Inside a robot's base, nine cable receptacles need a common holder that a technician can plug into by hand. Their bodies over the snap ears, width by height, are: three of 14.4 x 11 mm, three of 18 x 8.6, and one each of 12 x 8.6, 21 x 8.6 and 15 x 8.6. They snap into 1.5 mm sheet, and their collars stand 1.1 mm past the ears on each side. Heights count from the base's foot, widths from its centre line. Two M4 posts hold the panel at a height of 59 mm, 40.5 mm to either side. It goes in through an opening 92 mm wide, from 30 to 156 mm high. The air is dry, the only load is the push of plugging, and 500 are made a year.

The receptacles' ears settle the sheet: 1.5 mm DC01, cut by laser, tumbled and zinc plated. Nothing needs bending.

Each window is 0.2 mm wider and 0.3 mm higher than the body that it takes. I set them in three rows, at 47, 63 and 79 mm. Neighbouring windows keep at least 2.8 mm between them, since the collars need 1 mm on each side and the web must carry the push of plugging.

The panel is 89 mm wide, so it passes the 92 mm opening. Only the left half of the top row is used, so the outline steps down from 87 to 71 mm on the right. Corners have a radius of 3 mm, and two 4.5 mm holes take the posts' screws.

The three 14.4 mm receptacles serve the motors of joints J2, J3 and J4, the three 18 mm ones their encoders, and a plug fits any receptacle of its size, so that a swap can make an axis run away; a plain panel would give no warning of it. The laser therefore also engraves the joint's name, 2.5 mm high and 0.15 mm deep, above each of these six windows, on the face that takes the plugs: J2, J3, J2, J3 from the left in the bottom row, and J4 over the two right-hand windows of the middle row. The names stand left of each window's middle, where the plug's latch would hide part of them. The tightest, over J4's encoder, has 3.55 mm between the window and the panel's edge, and keeps 0.5 mm from either. I ask the designer of the cables to put the same names on the leads of these six plugs and of their receptacles.

CAD program (CadQuery, mm):

```python
"""Plug panel. Stands on two posts and holds nine cable receptacles.

Drawn flat: x is the width from the base's centre line, y the height from its foot, and the face at z = 0 lies on the posts.
"""

import cadquery as cq

CLEAR = {3: 3.4, 4: 4.5, 5: 5.5, 6: 6.6}
# Ways and pitch of each kind
PLUG_KINDS = {"Motor": (4, 4.2), "Encoder": (8, 3), "Brake": (4, 3), "User": (10, 3), "Small user": (6, 3)}
HARNESS_PLUGS = {"J2 power": ("Motor", -31, 47), "J3 power": ("Motor", -13, 47), "J4 power": ("Motor", -8, 63), "J2 encoder": ("Encoder", 8.5, 47), "J3 encoder": ("Encoder", 30, 47),
                 "J4 encoder": ("Encoder", 18, 63), "brakes": ("Brake", -11, 79), "user 1": ("User", -30.5, 79), "user 2": ("Small user", -26.5, 63)}
PLUG_WALL = 1.3
PLUG_EAR = 1.7
PLUG_PANEL_T = 1.5
PLUG_PANEL_HALF = 44.5
PLUG_PANEL_Z = (38, 71, 87)
PLUG_PANEL_STEP = -2
PLUG_POSTS = [(-40.5, 59), (40.5, 59)]
MARK_DEPTH, MARK_PITCH = 0.15, 2.1
MARK_AT = (-5.5, 0.5)  # from a window's middle and its upper edge, clear of the plug's latch
# The strokes (x0, x1, y0, y1) of letters 1.5 wide and 2.5 high
STROKES = {"J": [(0, 0.3, 0, 1), (0, 1.5, 0, 0.3), (1.2, 1.5, 0, 2.5)],
           "2": [(0, 1.5, 2.2, 2.5), (1.2, 1.5, 1.1, 2.5), (0, 1.5, 1.1, 1.4), (0, 0.3, 0, 1.4), (0, 1.5, 0, 0.3)],
           "3": [(0, 1.5, 2.2, 2.5), (0, 1.5, 1.1, 1.4), (0, 1.5, 0, 0.3), (1.2, 1.5, 0, 2.5)],
           "4": [(0, 0.3, 1.1, 2.5), (0, 1.5, 1.1, 1.4), (1.2, 1.5, 0, 2.5)]}


def block(x0, x1, y0, y1, z0, z1):
    return cq.Workplane("XY", origin=(x0, y0, z0)).box(x1 - x0, y1 - y0, z1 - z0, centered=False)


def plug_half(kind):
    """Half the width and half the height of a housing with two rows of contacts."""
    ways, pitch = kind
    return ways * pitch / 4 + PLUG_WALL, pitch + PLUG_WALL


def engraved(body, name, x, y):
    """A joint's name in the face that takes the plugs, from its lower left corner."""
    for k, letter in enumerate(name):
        left = x + k * MARK_PITCH
        for x0, x1, y0, y1 in STROKES[letter]:
            body = body.cut(block(left + x0, left + x1, y + y0, y + y1, PLUG_PANEL_T - MARK_DEPTH, PLUG_PANEL_T))
    return body


(low, high, top), half = PLUG_PANEL_Z, PLUG_PANEL_HALF
panel = (
    cq.Workplane("XY")
    .polyline([(-half, low), (half, low), (half, high), (PLUG_PANEL_STEP, high), (PLUG_PANEL_STEP, top), (-half, top)])
    .close()
    .extrude(PLUG_PANEL_T)
    .edges("|Z")
    .fillet(3)
    .faces(">Z")
    .workplane(origin=(0, 0, 0))
    .pushPoints(PLUG_POSTS)
    .hole(CLEAR[4])
)
for lead, (kind, y, z) in HARNESS_PLUGS.items():
    w, h = plug_half(PLUG_KINDS[kind])
    panel = panel.cut(block(y - w - PLUG_EAR - 0.1, y + w + PLUG_EAR + 0.1, z - h - 0.15, z + h + 0.15, 0, PLUG_PANEL_T))
    if lead.startswith("J"):  # plugs of one size fit each other's receptacles
        panel = engraved(panel, lead[:2], y + MARK_AT[0], z + h + 0.15 + MARK_AT[1])

result = panel
```
